Two small uprights guide a battery's rear corners, one on each side, so that it cannot swing sideways. They lean outward at 25 degrees, away from the battery.

Datum: on the floor board, in the battery's middle plane. The battery's side stands 75 mm out and its rear face is 12.3 mm ahead of a cleat. Each upright stands on the board and is fixed to the cleat's front face. A 4 mm wood screw, 35 mm long, comes forward through the 19 mm cleat at 95.3 mm out and 19 mm up.

The surrounding drum has an inside radius of 177 mm, with its axis 120 mm above the board. Stay clear of it.

In a side ram the battery's rear end pushes with about 500 N, close to the board. Dry place. Two a year.

I use square pine batten, 19 x 19 mm. Fixed to the cleat, it reaches 19 mm forward and so overlaps the battery's corner by 6.7 mm. The foot is sawn 25 degrees off square, so it stands flat on the board while the strip leans. Its inner edge then meets the board 76 mm out, 1 mm from the battery.

The push comes in near the foot, beside the screw and the glued face, so the batten hardly bends. The screw passes the cleat and has 16 mm left to hold in the strip.

The pilot hole is 2.5 mm, 21 mm up the strip, which is 19 mm above the board. It goes right through, so one pattern serves both sides. The strip is about 164 mm long on its centreline, and its top keeps 10 mm from the drum.

The model, in build123d:

```python
"""Rear strip. x runs up the strip from its foot; the screw goes in along y."""

from math import cos, radians, tan
from build123d import *

PILOT = 2.5
TIMBER = 38
BATTEN = 19
STRIP_LEAN = 25
BRACE_STRIP_LENGTH = 160
AFT = (0, 1, 0)


def facing(position, way):
    """A place whose z points that way."""
    return Plane(position, z_dir=way).location


LEAN = radians(STRIP_LEAN)
BRACE_SCREW = TIMBER / 2 / cos(LEAN)
BRACE_END = BRACE_STRIP_LENGTH + BATTEN / 2 * tan(LEAN)

with BuildPart() as strip:
    with BuildSketch(Plane.XZ):
        mitre = BATTEN / 2 * tan(LEAN)
        Polygon((mitre, -BATTEN / 2), (BRACE_END, -BATTEN / 2), (BRACE_END, BATTEN / 2), (-mitre, BATTEN / 2), align=None)
    extrude(amount=BATTEN / 2, both=True)
    with Locations(facing((BRACE_SCREW, 0, 0), AFT)):
        Hole(PILOT / 2)

result = strip.part
```
